- Job: close an oil gallery in the base of a large rotary table, and keep the outer ring of the table's radial bearing down.
- Datum: the bearing's upper face, z = 0. The bearing is 1,150 outside. Round it the base has a flush shoulder, then a bore of 1,420 rising to z = 80.
- The gallery is a groove in that bore, open from z = 18 to z = 56. It holds oil at 40 bar, which must not escape up or down.
- Inside turns the table's hub, 1,000 in diameter. The table's underside is at z = 110.
- Below the bearing is an oil well of 1,110 diameter; leave it open.
- Seals: O-ring cord of 5.33.
- It must lift out for service.
- Eight a year.

The oil pushes inward on the ring all round, so stiffness decides the section. Between seals 58 apart, 4 MPa gives 232 N per mm of circumference. A solid section 153 wide and 78 high then shrinks by 232 × 710 × 633 / (170,000 × 11,900) = 0.05 in radius. A sleeve only 20 thick would give about 0.4 and open the seals' gap.

Ductile iron is cast as a ring and turned all over. The rim has 0.08 of radial play in the bore. Its O-ring grooves, 4.3 deep, lie at z = 10 and 68, on either side of the gallery. The lower rim is tapered to enter the bore.

The ring's bore of 1,114 leaves the well open and laps 18 over the bearing's outer ring. Eight M16 screws sit in deep counterbores and clamp only 25 of iron. Four M12 threads in the top take eye bolts to draw the ring out.

CAD program (FreeCAD, mm):

```python
"""Gallery ring. Closes the oil gallery, and holds the table bearing's outer ring down. Its full section gives 0.05 under 40 bar."""

import math
import FreeCAD as App
import Part
from FreeCAD import Vector

PITCH = {4: 0.7, 5: 0.8, 6: 1, 8: 1.25, 10: 1.5, 12: 1.75, 14: 2, 16: 2, 20: 2.5, 24: 3, 30: 3.5, 42: 4.5}
CLEAR = {4: 4.5, 5: 5.5, 6: 6.6, 8: 9, 10: 11, 12: 13.5, 14: 15.5, 16: 17.5, 20: 22, 24: 26, 30: 33}
CAP = {4: (7, 3), 5: (8.5, 4), 6: (10, 5), 8: (13, 6), 10: (16, 8), 12: (18, 10), 14: (21, 12), 16: (24, 14), 20: (30, 17), 24: (36, 19), 30: (45, 22)}
CORD_GROOVE = (6.8, 4.3)
TRACK_R = (710, 950)
WELL_R = 555
GALLERY_H = 78
GALLERY_FLANGE = 25
GALLERY_CORDS = (10, 68)
GALLERY_PLAY = 0.08
UP = Vector(0, 0, 1)


def circle_of(diameter, count, z=0, start=0):
    """Places on a circle."""
    angles = [math.radians(start + k * 360 / count) for k in range(count)]
    return [Vector(diameter / 2 * math.cos(a), diameter / 2 * math.sin(a), z) for a in angles]


def bore(d, depth, place):
    """A cylinder that goes down from a place."""
    return Part.makeCylinder(d / 2, depth, place - UP * depth)


def clearance(d, grip, places, sunk):
    """Counterbored clearance holes for screws. Each place lies under a head."""
    seat = CAP[d][0] + (2 if d < 20 else 4)
    holes = []
    for place in places:
        top = place + UP * sunk
        holes += [bore(seat, sunk, top), bore(CLEAR[d], sunk + grip, top)]
    return holes


def eyes(d, places):
    """Tapped holes for DIN 580 eye bolts."""
    pitch = PITCH[d]
    deep = math.ceil(1.6 * d) + math.ceil(2 * pitch)
    holes = []
    for place in places:
        holes += [bore(d, deep, place), bore(round(d - pitch, 1), deep + math.ceil(3 * pitch), place)]
    return holes


def turned(points):
    """A section of (radius, height) points, revolved about z."""
    wire = Part.makePolygon([Vector(r, 0, z) for r, z in points + points[:1]])
    return Part.Face(wire).revolve(Vector(0, 0, 0), UP, 360)


def cord_groove(radius, z, play):
    """The groove for an O-ring in a round face, as points of a section that runs upward."""
    wide, deep = CORD_GROOVE
    return [(radius - play, z - wide / 2), (radius - deep, z - wide / 2), (radius - deep, z + wide / 2), (radius - play, z + wide / 2)]


def gallery_ring_holes():
    screws = clearance(16, GALLERY_FLANGE, circle_of(1250, 8, GALLERY_FLANGE), GALLERY_H - GALLERY_FLANGE)
    return screws + eyes(12, circle_of(WELL_R + TRACK_R[0], 4, GALLERY_H, 22.5))  # to lift and to draw it out


rim = TRACK_R[0] - GALLERY_PLAY
ring = turned([(WELL_R + 2, 0), (rim - 1, 0), (rim, 3), *[p for z in GALLERY_CORDS for p in cord_groove(TRACK_R[0], z, GALLERY_PLAY)], (rim, GALLERY_H), (WELL_R + 2, GALLERY_H)])

result = ring.cut(gallery_ring_holes())
Part.show(result)
```
